Each end of a robot's upper arm needs a piece that joins its tube to a joint housing. Take the housing's face as datum: it has a recess 110 mm in diameter and 3 mm deep, with twelve M4 threads on a 102 mm circle from 15° and a 3 mm dowel on that circle at 67.5°. The tube, 90 mm outside, ends 6 mm out from the datum; its seat is 83 mm in diameter and 21 mm deep, with three 3 mm cross holes 9 mm from its end at 0°, 135° and 225°. A rubber boot of 110.2 mm bore covers the joint, and its inner bead, 1 to 4 mm from the datum, must be held at 108.2 mm diameter. Wiring passes through. Bending reaches 150 N m, and 250 N m in a brake stop. Yearly need: 3,000.

I turn this from thick 6061-T6 tube, since the middle must be open anyway; the bore is 74 mm. The plate is 9 mm thick, 3 of them in the housing's recess, where its 109.92 mm rim centres the arm. The M4 heads reach from 47.5 to 54.5 mm radius, which just fits between the tube at 45 and the rim at 55.

A 250 N m stop loads the worst screw with 4 × 250 / (12 × 0.102) = 0.8 kN, well under a tightened M4's preload.

The spigot is 82.88 mm in diameter and 20 mm long, which leaves 0.06 mm of epoxy all round. The same stop shears that bond with about 2.4 MPa. Three cross holes, reamed to 2.98 mm, grip the pins that clock the tube and lock it. A groove 3 mm wide and 0.86 mm deep in the rim holds the boot's bead.

The model, in build123d:

```python
"""Arm flange."""

import math
from collections import namedtuple
from build123d import *

WIPER_GAP = 1.5
CORD, THIN_CORD, SQUEEZED = 1.5, 1, 0.8  # O-ring sections, and the share that their seats leave
RECESS, FACE_PLAY = 3, 0.08  # pilot in every joint face, and its play on diameter
LEAD = 0.5  # lead-in chamfer
BOND = 0.06
DOWEL = 3
TIGHT = -0.02
FREE = 0.1
CAP_LAP = 1.6
CARRIER = 3
SPACER = 4
MOTOR_HUB = 3
READER_HEIGHT = 7.5
TUBE_COLLAR_H = 1
BUSH = 2.6
PAIR_BORE, BUSH_WALL = 1.7, 1.1  # a bush has one bore for the supply and one for the data pair
PITCH = {2: 0.4, 2.5: 0.45, 3: 0.5, 4: 0.7, 6: 1, 8: 1, 10: 0.75, 20: 1.5}
CLEAR = {2: 2.4, 2.5: 2.9, 3: 3.4, 4: 4.5, 8: 9}


class JointSize:
    """One size of joint; its heights lie along the joint's own axis. The flange's z starts at the housing's face and runs out along the tube."""

    def __init__(self, **sizes):
        vars(self).update(sizes)
        self.step = 360 / self.bolts
        self.wave_z = self.spline_top - 0.5 - self.wave_h
        self.seal_z = self.spline_top + 1
        self.front_z = self.seal_z + self.seal_h + 0.5
        self.stator_z = self.front_z + self.bearing_h + 0.5 + self.winding
        self.rear_z = self.stator_z + self.stack + self.winding + 0.5
        self.case_top = self.rear_z + 1.5
        self.plate_top = self.case_top + self.plate
        self.web_top = self.plate_top + self.web
        self.encoder_z = self.plate_top + self.brake_h + 0.5
        self.carrier_z = self.encoder_z + READER_HEIGHT
        self.ring_seat = self.encoder_z + MOTOR_HUB + 0.5 + TUBE_COLLAR_H
        self.pillar = round(self.carrier_z - self.plate_top)
        self.board_z = self.carrier_z + CARRIER + SPACER
        self.bush_z = self.board_z - 0.2 - BUSH
        self.top = self.length - self.ring_h
        self.cap_seat_d = self.lip_d + CAP_LAP + 2 * SQUEEZED * CORD
        self.wiper_seat_d = self.gear_d + 2 * WIPER_GAP
        self.bore = self.d - 2 * self.wall
        self.tube_bore = self.tube_d - 2
        self.bush_hole, self.tube_bearing_d = self.tube_bore - 0.4, self.tube_d + 6
        self.orings = {"output": (self.brim_d + 2, CORD), "gear": (self.flex_d + 2, THIN_CORD), "cap": (self.lip_d + 1, CORD)}
        self.nose_d, self.track_d, self.tail_d = self.shaft_d - 2, self.shaft_d - 1, self.shaft_d - 0.5
        self.flats, self.end_d = self.shaft_d - 1.8, self.shaft_d - 2.2
        self.reader_r = self.tube_d / 2 + 4
        self.guide_z = self.carrier_z + CARRIER - self.guide_pin
        self.supply_x, self.pair_x = (PAIR_BORE + BUSH_WALL) / 2, -(self.bundle + BUSH_WALL) / 2
        self.motor_angle = self.guide_angle + 270


LARGE = JointSize(
    name="Large", d=116, length=138, branch_z=74, face=64, crotch=(6, 1.5), cap_d=94, ring_h=4, cap_circle=104, cap_m=2.5, cap_screw=6,
    wall=4, skirt_bore=111, throat=84, flange=14, web=6, pilot=4, lip_d=94, lip_h=9,
    gear=25, gear_d=110, gear_h=20, bolt_circle=102, bolts=12, m=4, brim_d=88, flex_d=61, wave_h=10,  # size 25 hat-type gear unit
    spline_d=85, spline_top=34, spline_circle=77, spline_angle=0, case_d=93, plate_d=94, plate=9, screws=(30, 55, 14),
    web_circle=86, web_angles=(20.5, 69.5, 80.5), web_pins=((43, 9.5), (43, 170.5)), torque_pin=12,
    stator_d=70, stack=22, winding=4, rotor_d=40, seat_d=28, shaft_bore=20, tube_d=17, tube_seat=16, tube_bearing=6703, bundle=4,
    bearing=6805, shaft_d=25, inner_ring=28.8, bearing_d=37, bearing_h=7, seal_d=32, seal_h=4,
    brake_d=72, brake_h=14, brake_circle=60, brake_m=3, brake_screw=16, brake_angle=140, reader_angle=180,
    guide_pin=40, guide_r=41.5, guide_angle=50, pillar_circle=82, pillar_angle=40, pillar_flats=6, board_m=3,
    deck=72, deck_r=12.5, notch=(32, 10), lead_slot=6, board_hole=14)
ARM_TUBE_SEAT = 83
ARM_FLANGE, ARM_SPIGOT, ARM_FLANGE_BORE = 6, 20, 74
ARM_PIN_ANGLES, ARM_PIN_Z = (0, 135, 225), 9  # cross pins under the rubber boot clock and lock the bonded flange; they fit one way only
COLLAR_GROOVE = (108.2, 1, 4)  # diameter, from, to


def polar(radius, angle):
    return radius * math.cos(math.radians(angle)), radius * math.sin(math.radians(angle))


def circle(diameter, count, start=0):
    return [polar(diameter / 2, start + 360 * k / count) for k in range(count)]


def level(z, way=1):
    """The face at height z that looks up, or down."""
    return Plane((0, 0, z), (1, 0, 0), (0, 0, way))


def radial(radius, angle, z):
    """A face that looks away from the z axis."""
    return Plane((*polar(radius, angle), z), (0, 0, 1), (*polar(1, angle), 0))


def chamfered(profile):
    """Corners (diameter, z) or (diameter, z, chamfer) of a half section, as points (radius, z)."""
    corners = [Vector(p[0] / 2, p[1]) for p in profile]
    points = []
    for k, (p, here) in enumerate(zip(profile, corners)):
        sides = corners[k - 1], corners[(k + 1) % len(corners)]
        points += [here + (side - here).normalized() * p[2] for side in sides] if len(p) > 2 else [here]
    return [(p.X, p.Y) for p in points]


def section(profile):
    with BuildSketch(Plane.XZ) as sketch:
        Polygon(*chamfered(profile), align=None)
    return sketch.sketch


def sleeve(bore, outside, low, high, edge=None):
    """The half section of a plain ring."""
    corners = [(bore, low), (outside, low), (outside, high), (bore, high)]
    return [(*p, edge) if edge and p[0] else p for p in corners]


Holes = namedtuple("Holes", "face points d depth kind blind seat sink", defaults=("drill", False, None, None))


def drill_size(h):
    """Diameter and full depth of the drill that goes first."""
    if h.kind == "tap":
        return h.d - PITCH[h.d], h.depth + 2.5 * PITCH[h.d]
    return (h.d - 0.2, h.depth + 0.7) if h.kind == "ream" else (h.d, h.depth)


def drill(patterns):
    for h in patterns:
        profile = [(h.d, -h.depth), (h.d, 0), (0, 0)]
        if h.seat:
            profile[1:2] = [(h.d, -h.seat[1]), (h.seat[0], -h.seat[1]), (h.seat[0], 0)]
        if h.sink:
            profile[1:2] = [(h.d, (h.d - h.sink) / 2), (h.sink, 0)]
        core, depth = drill_size(h)
        point = [(0, -depth - core / 2 / math.tan(math.radians(70))), (core, -depth), (core, -h.depth)]
        cutter = Solid.revolve(section((point if h.blind else [(0, -h.depth)]) + profile).face(), 360, Axis.Z)
        with Locations(h.face), Locations(*h.points):
            add(cutter, mode=Mode.SUBTRACT)


def bolt_points(j):
    return circle(j.bolt_circle, j.bolts, j.step / 2)


def dowel_point(j):
    return polar(j.bolt_circle / 2, j.step / 4 + 2 * j.step)


def flange_holes(j, top):
    """The matching holes of what stands in a joint face"""
    return [Holes(level(top), bolt_points(j), CLEAR[j.m], top + RECESS), Holes(level(top), [dowel_point(j)], DOWEL + FREE, top + RECESS)]


def pin_holes(diameter, angles, heights, d, depth):
    return [Holes(radial(diameter / 2, angle, z), [(0, 0)], d, depth, "ream") for z in heights for angle in angles]


def arm_flange_profile():
    rim, spigot, top = LARGE.gear_d - FACE_PLAY, ARM_TUBE_SEAT - 2 * BOND, ARM_FLANGE + ARM_SPIGOT
    return [(ARM_FLANGE_BORE, -RECESS, 1), (rim, -RECESS, LEAD), (rim, ARM_FLANGE, 0.3), (spigot, ARM_FLANGE), (spigot, top, 1), (ARM_FLANGE_BORE, top, 1)]


def arm_flange_pin_holes():
    return pin_holes(ARM_TUBE_SEAT, ARM_PIN_ANGLES, [ARM_FLANGE + ARM_PIN_Z], DOWEL + TIGHT, 5)


floor, low, high = COLLAR_GROOVE
with BuildPart() as flange:
    revolve(section(arm_flange_profile()), Axis.Z)
    revolve(section(sleeve(floor, LARGE.d, low, high)), Axis.Z, mode=Mode.SUBTRACT)
    drill(flange_holes(LARGE, ARM_FLANGE) + arm_flange_pin_holes())

result = flange.part
```
